Status lamps shine down through slots in the underside of a robot's upper cover. Each slot needs a clear closure against dust and splashes.

- Slot: 60 x 13 mm with round ends, in 3 mm ABS.
- The closure lies on the cover's inner face, centred on the slot.
- Round it, on the same face, lies a 5 mm metal frame with an opening of 72 x 24 mm and 4 mm corners.
- The lamp board hangs 13 mm above the face, with its lights pointing down.
- No load but its own weight.
- 1,200 a year.

With no load to carry, the closure can be a plain pane. Cast acrylic is clear and cuts cleanly by laser, so no mould is needed.

At 69 x 22 mm the pane overlaps the slot by 4.5 mm along its sides and at the middle of its ends, which gives a continuous land for bonding. It still drops into the frame's opening with 1.5 mm to spare at each end and 1 mm at each side. The 3 mm corners follow the opening's 4 mm ones.

The pane is 3 mm thick. It stays below the top of the 5 mm frame and leaves 10 mm of air under the lamp board.

The model, in FreeCAD:

```python
"""Lamp lens."""

import FreeCAD as App
import Part
from FreeCAD import Vector

PANE_T = 3
LAMP_SLOT = (60, 13)


def pane(w, h, t, r):
    p = Part.makeBox(w, h, t, Vector(-w / 2, -h / 2, 0))
    corners = [e for e in p.Edges if abs(e.CenterOfMass.z - t / 2) < 1e-6]
    return p.makeFillet(r, corners)


def make_lamp_lens():
    return pane(LAMP_SLOT[1] + 9, LAMP_SLOT[0] + 9, PANE_T, 3)


result = make_lamp_lens()
Part.show(result)
```
